Two steel balls in the wall of a hollow rod run in a cam inside it, and the cam pushes them outward. The sleeve round the rod has to hold them in.

Measured from the sleeve's lower end:

- rod inside it: 11.97 across
- brass piston outside it: 14.4 H8 bore
- height: 5 mm, from the end of the piston's thread to an O-ring that rests on the sleeve
- balls: 3.5 mm, opposite each other, at 3; centres 4.5 from the axis
- load: about 380 N outward on each ball if the cam is blocked in mid-turn, more near the turn's ends
- assembly: slides along the rod over the balls, which are already in place
- surroundings: grease, and air at 7 kg/cm²
- quantity: 2,000 a year

Each ball reaches 6.25 mm from the axis, 0.25 beyond the sleeve's 12 mm bore. So the bore needs two shallow tracks. They run from end to end, which lets the sleeve slide on over the balls.

A track radius of 1.9 against the ball's 1.75 cradles it closely and spreads the load much better than a flat wall would. The contact is still too hard for the brass outside, which is the reason for a separate piece in 100Cr6. It is turned and milled with stock, hardened, then ground outside, inside and along both tracks.

The outside is 14.37, a close sliding fit, so the piston backs up the 0.94 mm of wall behind each track. Both ends have 0.2 mm chamfers.

CAD program (build123d, mm):

```python
"""Ball sleeve."""

from build123d import *

CORD_GROOVE_W = 2
CORD_GROOVE_DEPTH = 1.2
PISTON_H = 14.5
PISTON_THREAD = 12  # M12 x 1
PISTON_THREAD_H = 6.5
RING_SEAT_D = PISTON_THREAD + 2 * CORD_GROOVE_DEPTH  # takes the ball sleeve, and the O-ring above it
NOSE_L = 1
RING_SEAT_AT = PISTON_H - NOSE_L - CORD_GROOVE_W
SLEEVE_ID = PISTON_THREAD
SLEEVE_OD = RING_SEAT_D - 0.03
SLEEVE_L = RING_SEAT_AT - PISTON_THREAD_H
SLEEVE_EDGE = 0.2
BALL_D = 3.5  # ISO 3290, grade 10
BALL_R = 4.5  # from the axis to a ball's centre, when the ball lies in the sleeve's track
TRACK_D = 3.8  # two tracks along the sleeve's bore cradle the balls
TRACK_R = BALL_R + (BALL_D - TRACK_D) / 2
UP = (Align.CENTER, Align.CENTER, Align.MIN)

with BuildPart() as sleeve:
    Cylinder(SLEEVE_OD / 2, SLEEVE_L, align=UP)
    Hole(SLEEVE_ID / 2)
    chamfer(sleeve.edges().filter_by(GeomType.CIRCLE), SLEEVE_EDGE)
    with PolarLocations(TRACK_R, 2):
        Hole(TRACK_D / 2)

result = sleeve.part
```
